- Carries a wall-mounted outdoor keypad on its steel backplate and lets the body be hung on and taken off. 20,000 a year.
- Datum: the middle of the backplate, z = 0 on its front face.
- The body's hanger bar is 2.5 mm thick and lies between z = 8 and 10.5. Two notches at x = ±26.5 rest on this part at y = 55; each has a flat floor 3 mm wide.
- The bar is lowered on from above. In use the body can rise 0.7 mm and must not come free.
- Load: 212 N down and 110 N away from the wall, shared by the two notches.
- A 1.5 mm wire lanyard and a cable tie each need an anchor here.
- A seal runs round the backplate's edge; stay within x = ±46 and y = 64.
- Outdoors, -30 to +65 °C.

Both hooks come from one strip of 2 mm S355, so the die sets their spacing and not the welder. The 47 x 12 mm base lies flat for two spot welds, and a tab bends up at each end with an inside radius of 2 mm, one thickness.

Each tab stands on edge to the load. It is 12 mm deep below the seat, so 106 N acting about 9 mm out from the backplate gives 106 x 9 / 48 = 20 MPa. The outward pull is to be tested.

In front of the seat a nose rises 3 mm. Its lower 1.8 mm is square, more than the 0.7 mm of lift, so the bar stays caught. The rest is chamfered to lead the bar in. A 4 mm hole in each tab takes the lanyard or the tie.

A progressive die pierces, notches, bends and cuts off the part. It is zinc plated and powder coated together with the backplate.

CAD program (CadQuery, mm):

```python
"""Hook bracket."""

import cadquery as cq

BACK_T = 2
HANGER_Y = 58
HANGER_Z = 12.5
HANGER_W = 11
VEE_H = 2.5
HOOK_X = 26.5
HOOK_H = 12
NOSE_H = 3
TAB_Z = 16.5
BRACKET_T = 2
BEND_R = 2
PILOT_D = 4
HOOK_Y = HANGER_Y - HANGER_W / 2 + VEE_H
TIE_Y, TIE_Z = HOOK_Y - HOOK_H + 4.5, TAB_Z - 4.5


def hook_bracket():
    """A base that is spot welded to the backplate, with tabs bent up from it.

    The hanger drops behind the hooks' chamfered noses; their holes take the lanyard and a tie for the field cable.
    Here z = 0 is the backplate's back face, 2 mm behind the brief's datum, so the bar lies between z = 10 and 12.5.
    """
    low, top = HOOK_Y - HOOK_H, HOOK_Y + NOSE_H

    # side profile in y and z, over the full width, with the outside of the bends
    body = (
        cq.Workplane("YZ")
        .polyline([
            (low, BACK_T),
            (low, TAB_Z),
            (top, TAB_Z),
            (top, HANGER_Z + 2),
            (top - 1.2, HANGER_Z),
            (HOOK_Y, HANGER_Z),
            (HOOK_Y, BACK_T),
        ])
        .close()
        .extrude(HOOK_X + BRACKET_T / 2, both=True)
        .edges("|X and >Z").fillet(1)
        .faces("<Z").edges("|Y").fillet(BEND_R + BRACKET_T)
    )

    # space between the tabs, with the inside of the bends
    channel = (
        cq.Workplane("XY", origin=(0, HOOK_Y, BACK_T + BRACKET_T))
        .rect(2 * HOOK_X - BRACKET_T, 4 * HOOK_H)
        .extrude(TAB_Z)
        .edges("|Y and <Z").fillet(BEND_R)
    )

    pilot = (
        cq.Workplane("XY", origin=(0, HOOK_Y - HOOK_H / 2, 0))
        .circle(PILOT_D / 2)
        .extrude(TAB_Z)
    )
    ties = (
        cq.Workplane("YZ")
        .center(TIE_Y, TIE_Z)
        .circle(PILOT_D / 2)
        .extrude(HOOK_X + BRACKET_T, both=True)
    )
    return body.cut(channel).cut(pilot).cut(ties)


result = hook_bracket()
```
